Design the anchor for the front end of a gas strut that lifts a screen arm. It sits inside a steel channel, open downward and 29.3 mm wide inside, and is fixed to the web by two 4 mm rivets. With the strut's pin axis as datum, the web's inner face is 10.5 mm above and the rivets are 13 and 23 mm forward on the centre line. The pin is 8 mm in diameter and 28 mm long; the strut's eye is 12 mm wide and 15 mm across. Behind it the strut widens to an 18 mm tube that starts 13 mm from the pin. The strut pushes forward and up to 10° toward the web; allow 900 N. It swings a few degrees as the arm moves, indoors, and 200,000 anchors a year are wanted.

A small U of sheet steel puts an ear on each side of the eye, so the pin is loaded in double shear. I press it from 1.9 mm DC01 in a progressive die, ream the 8.1 mm pin holes in line after bending, and zinc plate it.

The gap is 13 mm, half a millimetre a side for the eye. The pin needs no clips: it is 28 mm long and the channel's sides, 29.3 mm apart, keep it in. Each ear bears 450 / (8 × 1.9) = 30 MPa.

The thrust acts 10.5 mm below the web and tries to lever the rear of the bracket off. So the web runs 6 mm past the front rivet and bears on the channel there. Two rivets share the shear, 450 N each or 36 MPa. Behind the pin the bracket ends at 8.5 mm, clear of the thick tube. Round the rivets the sides are cut low, since only the pin needs deep ears.

CAD program (OpenSCAD, mm):

```openscad
// Strut bracket.

$fn = 96;

LINK_WEB = 10.5;
BRACKET_T = 1.9;
BRACKET_R = 1.5;
BRACKET_GAP = 13;
BRACKET_ENDS = [-29, 8.5];
BRACKET_RIVETS = [-23, -13];
RIVET_HOLE = 4.1;
STRUT_HOLE = 8.1;

function unit(v) = v / norm(v);

// The arc of radius r that rounds corner c between its neighbours a and b.
function fillet(a, c, b, r) =
    let (
        u = unit(a - c),
        v = unit(b - c),
        half_angle = acos(u * v) / 2,
        centre = c + unit(u + v) * r / sin(half_angle),
        from = c + u * r / tan(half_angle) - centre,
        start = atan2(from[1], from[0]),
        sweep = sign(cross(v, u)) * (180 - 2 * half_angle),
        steps = ceil($fn * abs(sweep) / 360)
    )
    [for (i = [0 : steps]) centre + r * [cos(start + sweep * i / steps), sin(start + sweep * i / steps)]];

function xz(c) = [c[0], c[1]];

function rounded(corners) =
    let (n = len(corners))
    [
        for (i = [0 : n - 1])
            let (c = corners[i])
            each len(c) == 3
                ? fillet(xz(corners[(i + n - 1) % n]), xz(c), xz(corners[(i + 1) % n]), c[2])
                : [c]
    ];

// A side profile through corners [x, z] or [x, z, radius] drawn out to both sides of the middle plane.
module slab(corners, half) {
    rotate([90, 0, 0])
        linear_extrude(height = 2 * half, center = true)
            polygon(rounded(corners));
}

// Cross-section of a bar with rounded top edges.
module bar(half, top, radius) {
    hull() {
        for (y = [-1, 1])
            translate([y * (half - radius), top - radius])
                circle(r = radius);
        translate([-half, top - 60])
            square([2 * half, 1]);
    }
}

// A bent U whose web's outside lies at height web from x = start on, and whose flanges have the profile side.
module channel(side, half, web, t, r, start = -300) {
    intersection() {
        translate([start, 0, 0])
            rotate([90, 0, 90])
                linear_extrude(height = 50 - start)
                    difference() {
                        bar(half, web, r + t);
                        bar(half - t, web - t, r);
                    }
        slab(side, half + 1);
    }
}

function strut_bracket_side() =
    let (front = BRACKET_ENDS[0], rear = BRACKET_ENDS[1])
    [
        [front, LINK_WEB + 1],
        [front, 2, 2],
        [-12, 2, 4],
        [-8.5, -8.5, 6],
        [rear, -8.5, 8],
        [rear, LINK_WEB + 1]
    ];

module bracket() {
    difference() {
        channel(strut_bracket_side(), BRACKET_GAP / 2 + BRACKET_T, LINK_WEB, BRACKET_T, BRACKET_R);
        rotate([90, 0, 0])
            cylinder(d = STRUT_HOLE, h = 100, center = true);
        for (x = BRACKET_RIVETS)
            translate([x, 0, 0])
                cylinder(d = RIVET_HOLE, h = 30, center = true);
    }
}

bracket();
```
